The output of a servo delivers 19.6 N·m at stall over ±60°. A lever adds 196 N across the middle of its horn. Heights are from the shaft's shoulder on the lower bearing.

- Bearings, 12 × 24 × 6 mm: from -6 to 0, pressed on; from 19 to 25, slid on by hand.
- Driving pinion: 13 teeth, module 0.8, 20°, shift +0.4, from 0.8 to 11.45, 18 mm away. Above it, to 18.45, turns a wheel of 22.32 mm diameter on the same axis.
- O-ring, 10 × 2 mm, centred at 26.7 in a 13.8 mm bore; it is stretched on from above.
- Case top at 29, with a 12.5 mm hole.
- Horn: 25-tooth, 11.8 mm spline, hub 9 mm deep, M5 screw.
- A sensor magnet's holder is pressed in from below, by a spigot 8.04 mm h8 and 5 mm long.
- Outdoor use; low weight matters. 600 a year.

I make shaft, gear and horn spline in one piece, so no joint between them carries 19.6 N·m. It is turned from 16MnCr5, hobbed, case-hardened, ground and blackened.

The gear has 45 - 13 = 32 teeth, 10.3 mm wide, and starts at 0.8 above a 14 mm collar. The stem over it is 13 mm thick and clears the neighbouring wheel by 0.34 mm. Journals are 12.005 mm below, to press, and 11.995 mm above, to slide. The 18.85 mm between shoulders leaves 0.15 mm of end play.

The neck is 10.4 mm across. It squeezes the O-ring into a 1.7 mm gap and gives the spline's hob room to run out. With the screw's 4.2 mm pilot hole inside, it is the weakest section in torsion, at 91 MPa.

The spline ends at 39, so 10 mm stands out and the horn's 9 mm hub stays 1 mm clear of the case. A 7.8 mm hole, 21 mm deep from below, saves weight. Its mouth is ground to 8 mm after hardening, to hold the spigot reliably.

CAD program (build123d, mm):

```python
"""Output shaft. Shaft, gear and spline in one piece. Origin: the lower shoulder."""

import math
from build123d import *

BASE_H, BODY_H, COVER_H = 12.7, 47.4, 21
LEAD_IN = 0.3  # chamfer at the mouth of seats and on the ends of shafts
BOSS_H = 3
CEILING = 14  # depth of the gear pocket
LEDGE_DEPTH = 12.1
PLATE_T = 7.4
PILOT_PAST = 1.3
DRILL_POINT = 0.18  # in diameters, at 140 degrees
OUTPUT_BEARING, SECOND_BEARING, FIRST_BEARING = (12, 24, 6), (6, 19, 6), (3, 9, 2.5)  # 6901, 626, MR93
JOURNAL_FIT = 0.005  # lower journals are k5, pressed; upper ones g5, and slide in
OUTPUT_JOURNALS, SECOND_JOURNALS, FIRST_JOURNALS = ((bearing[0] + JOURNAL_FIT, bearing[0] - JOURNAL_FIT) for bearing in (OUTPUT_BEARING, SECOND_BEARING, FIRST_BEARING))
END_PLAY = 0.15  # of each shaft
STAGES = [(0.3, 16, 81, 2), (0.3, 13, 83, 3.5), (0.6, 12, 36, 7), (0.8, 13, 32, 10.3)]
PRESSURE_ANGLE, SHIFT = 20, 0.4  # pinions are shifted out and wheels in
THINNING = 0.02  # each tooth is so much thinner; with the play of the driving pinion on its pin, the output has 0.45 degrees of backlash
WHEELS = [(m, z, -SHIFT) for m, _, z, _ in STAGES]
FACES = [stage[3] for stage in STAGES]
JOURNAL_SHORT = 0.2  # journals end inside their bearings
UNDERCUT_W, UNDERCUT_DEPTH = 0.5, 0.1  # relief at each ground shoulder
SPLINE_TEETH, SPLINE_D, SPLINE_OUT, SPLINE_CHAMFER = 25, 11.8, 10, 0.4  # servo horn spline, 25T x 11.8
SPLINE_GROOVE_W, SPLINE_GROOVE_DEPTH = 0.86, 0.55  # hobbed with involute flanks, drawn as half ellipses
HORN_THREAD, HORN_PITCH, HORN_CSK = 5, 0.8, 6
HORN_DEPTH = 10
NECK_D, NECK_L = 10.4, 3.6  # the O-ring runs here, and the spline's hob runs out
STEM_D, COLLAR_D, COLLAR_H, GEAR_FILLET = 13, 14, 0.8, 0.5
SPIGOT_D = 8
SPIGOT_L = 5
SPIGOT_HOLE_D, SPIGOT_HOLE_DEPTH = 7.8, 21  # the deep hole saves weight
Z_JOINT = BASE_H + BODY_H
Z_TOP = Z_JOINT + COVER_H
Z_CEILING = Z_JOINT + CEILING
Z_PLATE = Z_JOINT - LEDGE_DEPTH
Z_PLATE_TOP = Z_PLATE + PLATE_T
Z_OUTPUT = Z_PLATE_TOP - LEAD_IN
Z_SPLINE_END = Z_TOP + BOSS_H + SPLINE_OUT
OUTPUT_SPAN = Z_CEILING - Z_OUTPUT - END_PLAY
LOWER_JOURNAL_L = OUTPUT_BEARING[2] - JOURNAL_SHORT
NECK_FROM = OUTPUT_SPAN + OUTPUT_BEARING[2]
SHAFT_END = Z_SPLINE_END - Z_OUTPUT
DOWN = (Align.CENTER, Align.CENTER, Align.MAX)
FLIP = (180, 0, 0)


def at(points, z, turn=(0, 0, 0)):
    return Locations(*[Location((x, y, z), turn) for x, y in points])


def tip_d(gear):
    module, teeth, shift = gear
    return module * (teeth + 2 + 2 * shift)


def half_tooth(gear, radius, wider=0):
    """Half the angle of a tooth at that radius, in degrees."""
    module, teeth, shift = gear
    alpha = math.radians(PRESSURE_ANGLE)
    thickness = module * (math.pi / 2 + 2 * shift * math.tan(alpha)) - THINNING + wider
    roll = math.acos(min(1, module * teeth / 2 * math.cos(alpha) / radius))
    return math.degrees(thickness / (module * teeth) + math.tan(alpha) - alpha - math.tan(roll) + roll)


def polar(radius, angle):
    return radius * math.cos(math.radians(angle)), radius * math.sin(math.radians(angle))


def gear_outline(gear, turn=0):
    """The first tooth points along +x; turn moves it on by that share of a pitch."""
    module, teeth, shift = gear
    pitch, tip = 360 / teeth, tip_d(gear) / 2
    root = tip - 2.25 * module
    foot = max(module * teeth / 2 * math.cos(math.radians(PRESSURE_ANGLE)), root + 0.35 * module)
    radii = [foot + (tip - foot) * k / 4 for k in range(5)]
    with BuildLine() as tooth:
        rising = Spline([polar(r, -half_tooth(gear, r)) for r in radii])
        falling = Spline([polar(r, half_tooth(gear, r)) for r in reversed(radii)])
        ThreePointArc(rising @ 1, (tip, 0), falling @ 0)
        ThreePointArc(falling @ 1, polar(root, pitch / 2), polar(foot, pitch - half_tooth(gear, foot)))
    with BuildSketch() as outline:
        with BuildLine():
            add([edge.rotate(Axis.Z, (k + turn) * pitch) for k in range(teeth) for edge in tooth.edges()])
        make_face()
    return outline.sketch


def journal(d, shoulder, end):
    """Half section (radius, z) of a ground journal, from its undercut to its chamfered end."""
    way, r = math.copysign(1, end - shoulder), d / 2
    return [(r - UNDERCUT_DEPTH, shoulder), (r - UNDERCUT_DEPTH, shoulder + way * UNDERCUT_W), (r, shoulder + way * UNDERCUT_W),
            (r, end - way * LEAD_IN), (r - LEAD_IN, end)]


def blind_hole(d, depth, pilot_d):
    """A tapped or reamed hole down from z = 0, with the drilled pilot that goes on below it."""
    with BuildPart() as cutter:
        Cylinder(d / 2, depth, align=DOWN)
        Cylinder(pilot_d / 2, depth + PILOT_PAST, align=DOWN)
    return cutter.part


def tooth_gaps(gear, z, turn=0):
    """What the hob takes away, as a sketch at height z."""
    with BuildSketch(Plane.XY.offset(z)) as gaps:
        Circle(tip_d(gear) / 2 + 1)
        add(gear_outline(gear, turn), mode=Mode.SUBTRACT)
    return gaps.sketch


def output_section():
    tip, gear_top, spline_from = tip_d(WHEELS[3]) / 2, COLLAR_H + FACES[3], NECK_FROM + NECK_L
    return [(0, -LOWER_JOURNAL_L), *reversed(journal(OUTPUT_JOURNALS[0], 0, -LOWER_JOURNAL_L)), (COLLAR_D / 2, 0), (COLLAR_D / 2, COLLAR_H),
            (tip, COLLAR_H), (tip, gear_top), (STEM_D / 2, gear_top), (STEM_D / 2, OUTPUT_SPAN), *journal(OUTPUT_JOURNALS[1], OUTPUT_SPAN, NECK_FROM),
            (NECK_D / 2, NECK_FROM), (NECK_D / 2, spline_from), (SPLINE_D / 2 - SPLINE_CHAMFER, spline_from), (SPLINE_D / 2, spline_from + SPLINE_CHAMFER),
            (SPLINE_D / 2, SHAFT_END - SPLINE_CHAMFER), (SPLINE_D / 2 - SPLINE_CHAMFER, SHAFT_END), (0, SHAFT_END)]


with BuildPart() as shaft:
    with BuildSketch(Plane.XZ) as section:
        Polygon(*output_section(), align=None)
        fillet([v for v in section.vertices() if (v.X, v.Y) in ((COLLAR_D / 2, COLLAR_H), (STEM_D / 2, COLLAR_H + FACES[3]))], GEAR_FILLET)
    revolve(axis=Axis.Z)
    extrude(tooth_gaps(WHEELS[3], COLLAR_H, 0.5), FACES[3], mode=Mode.SUBTRACT)
    with BuildSketch(Plane.XY.offset(SHAFT_END)):
        with PolarLocations(SPLINE_D / 2, SPLINE_TEETH):
            Ellipse(SPLINE_GROOVE_DEPTH, SPLINE_GROOVE_W / 2)
    extrude(amount=NECK_FROM + NECK_L - SHAFT_END, mode=Mode.SUBTRACT)
    with Locations((0, 0, SHAFT_END)):
        add(blind_hole(HORN_THREAD, HORN_DEPTH, HORN_THREAD - HORN_PITCH), mode=Mode.SUBTRACT)
        Cone(0, HORN_CSK / 2, HORN_CSK / 2, align=DOWN, mode=Mode.SUBTRACT)
    with at([(0, 0)], -LOWER_JOURNAL_L, FLIP):
        Cylinder(SPIGOT_HOLE_D / 2, SPIGOT_HOLE_DEPTH, align=DOWN, mode=Mode.SUBTRACT)
        with Locations((0, 0, -SPIGOT_HOLE_DEPTH)):  # the drill's point
            Cone(0, SPIGOT_HOLE_D / 2, DRILL_POINT * SPIGOT_HOLE_D, align=DOWN, mode=Mode.SUBTRACT)
        Cylinder(SPIGOT_D / 2, SPIGOT_L + LEAD_IN, align=DOWN, mode=Mode.SUBTRACT)
        Cone(0, SPIGOT_D / 2 + LEAD_IN, SPIGOT_D / 2 + LEAD_IN, align=DOWN, mode=Mode.SUBTRACT)

result = shaft.part
```
